Background: a robot carriage runs on a ball guide near the floor, where cartons, shoes and cardboard dust could reach it. The guard shields one 2,880 mm section of that guide. Heights are from the floor, distances inward from the outer side of the guide's beam.

- The beam's side spans heights 12.7 to 63.5 mm. It has M6 threads at 42 mm, placed 400 and 1,200 mm to each side of mid-length.
- The guide is 34 mm wide, centred 50.8 mm in.
- The carriage's edge passes 12.8 mm in, its top at 158 mm.
- A cable duct travels along with the carriage. Its underside is at 205 mm over the first 84 mm inward, and lower beyond. From 4.7 mm outside the beam it comes down to 183 mm.
- A tray wall stands 13 mm outside the beam. The tray's bearers reach under the guard, to 1.2 mm from the beam; their top is at 25.4 mm.
- A 100 N push at the top must not bring guard and carriage together.
- 200 a year.

The guard has to go up past the carriage and then over the guide, under a moving duct. An L-section does that with one bend, so it is laser-cut and folded from 3.04 mm S235 sheet and powder-coated.

Its top is at 178 mm, which leaves 5 mm under the duct's lowest parts and 17 mm over the carriage. A top at 200 mm would also fit under the duct, but on the outside only 1.7 mm would remain to the duct's lower part. That is too little to leave to the beam: it is a box section, whose side may be 1° out of square, and over the 158 mm from the screws to such a top this would lean the wall out by 2.8 mm, into the duct's way. At 178 mm the wall can lean out by 2.4 mm and still pass below the duct, so the guard is screwed on without shims. The lip ends 75.8 mm in: it covers the full width of the guide and stops 8 mm short of where the duct comes down. The lower edge, at 27 mm, clears the tray's bearers by 1.6 mm.

If 400 mm of length shares a 100 N push, the wall bends by FL³/3EI = 100 × 136³ / (3 × 205,000 × 936) = 0.4 mm. A beam side that leans inward takes another 2.4 mm, of a 12.8 mm gap. No ribs are needed.

The screws go through slots 11 mm long, because the outer threads are 2,400 mm apart and their positions add up errors. At 2,876 mm it leaves 4 mm between neighbouring guards.

CAD program (FreeCAD, mm):

```python
"""Guide guard. Stands on the beam's outer side and reaches over the near guide."""

import FreeCAD as App
import Part
from FreeCAD import Vector
from math import sqrt

STOUT_SHEET = 3.04
CLEAR = {3: 3.4, 4: 4.5, 5: 5.5, 6: 6.6, 8: 9, 10: 11, 12: 13.5, 16: 17.5, 20: 22}
SECTION_L = 2880
BEAM_W = 101.6
NEAR_Y = -350
TIE_PITCH = 400
GUARD_Z, GUARD_LIP_Y, GUARD_SCREW_Z, GUARD_SLOT_L, COVER_L = (27, 178), -325, 42, 11, SECTION_L - 4  # the top passes below the whole duct, even if the beam leans


def row(pitch, count):
    return [pitch * (k - (count - 1) / 2) for k in range(count)]


def folded(lip, bottom, top, thickness, x):
    """The section of a bent sheet, with the wall's inner side at y = 0."""
    bend_y, bend_z = thickness, top - 2 * thickness

    def bend(radius):
        d = radius / sqrt(2)
        return Part.Arc(
            Vector(x, bend_y - radius, bend_z),
            Vector(x, bend_y - d, bend_z + d),
            Vector(x, bend_y, bend_z + radius),
        ).toShape()

    def line(a, b):
        return Part.LineSegment(Vector(x, *a), Vector(x, *b)).toShape()

    return Part.Face(Part.Wire([
        line((-thickness, bottom), (-thickness, bend_z)),
        bend(2 * thickness),
        line((bend_y, top), (lip, top)),
        line((lip, top), (lip, top - thickness)),
        line((lip, top - thickness), (bend_y, top - thickness)),
        bend(thickness),
        line((0, bend_z), (0, bottom)),
        line((0, bottom), (-thickness, bottom)),
    ]))


def slot(x, z, length, width):
    """A slot along x, through the wall."""
    r, half, y = width / 2, (length - width) / 2, STOUT_SHEET
    a, b = Vector(x - half, y, z - r), Vector(x + half, y, z - r)
    c, d = Vector(x + half, y, z + r), Vector(x - half, y, z + r)
    outline = Part.Wire([
        Part.LineSegment(a, b).toShape(),
        Part.Arc(b, Vector(x + half + r, y, z), c).toShape(),
        Part.LineSegment(c, d).toShape(),
        Part.Arc(d, Vector(x - half - r, y, z), a).toShape(),
    ])
    return Part.Face(outline).extrude(Vector(0, -3 * STOUT_SHEET, 0))


TIE_X = row(TIE_PITCH, 7)
GUARD_SCREW_X = TIE_X[::2]

section = folded(GUARD_LIP_Y - NEAR_Y + BEAM_W / 2, GUARD_Z[0], GUARD_Z[1], STOUT_SHEET, -COVER_L / 2)
guard = section.extrude(Vector(COVER_L, 0, 0))
guard = guard.cut([slot(x, GUARD_SCREW_Z, GUARD_SLOT_L, CLEAR[6]) for x in GUARD_SCREW_X])

result = guard
Part.show(result)
```
